This part lets one fixed camera see all round a robot at once. It sits on top of a clear upright tube, over a lens that looks straight up.

- Tube: 56 mm outside and 50 mm inside diameter. Its top edge is the datum.
- Lens: on the tube's axis, its front 105 mm below the datum.
- View wanted: all the way round, from 30° below the horizon to 30° above it. Software can correct distortion.
- The part also closes the tube against dust.
- It may stand no more than 15 mm above the tube.
- Indoors; it gets touched and wiped.
- One a year, with no optical tooling.

A view all round calls for a convex surface of revolution, which a lathe makes directly. Solid 6061-T6 can be turned and polished in the shop, and has no coating to wipe off.

The nose hangs 20 mm below the datum with a 24 mm radius. At 10 mm from the axis its slope is 25°. From there a second arc, tangent to the first, steepens to about 57° at the rim. A ray turns by twice the slope. From the lens, the first point looks 33° below the horizon and the rim about 39° above it, which covers the view wanted. Two arcs don't give a single viewpoint, so the software straightens the picture.

The tube's cap is in one piece with the mirror. A spigot of 49.4 mm, 5 mm long, centres it in the tube with room for glue. A rim 60 mm across and 8 mm thick rests on the tube's edge and closes it.

The part in build123d (millimetres):

```python
"""Mirror."""

from build123d import *

BELL_NECK = (30, 39)
TUBE_D = 56
TUBE_WALL = 3
TUBE_GAP = 0.6

# A convex mirror of two tangent arcs, with the tube's cap in one
spigot, cap = (TUBE_D - 2 * TUBE_WALL - TUBE_GAP) / 2, BELL_NECK[0]
with BuildPart() as mirror_:
    with BuildSketch(Plane.XZ):
        with BuildLine():
            nose = JernArc((0, -20), (1, 0), 24, 25)
            flank = TangentArc(nose @ 1, (spigot, -5), tangent=nose % 1)
            Polyline(flank @ 1, (spigot, 0), (cap, 0), (cap, 7), (cap - 1, 8), (0, 8), (0, -20))
        make_face()
    revolve(axis=Axis.Z)

result = mirror_.part
```
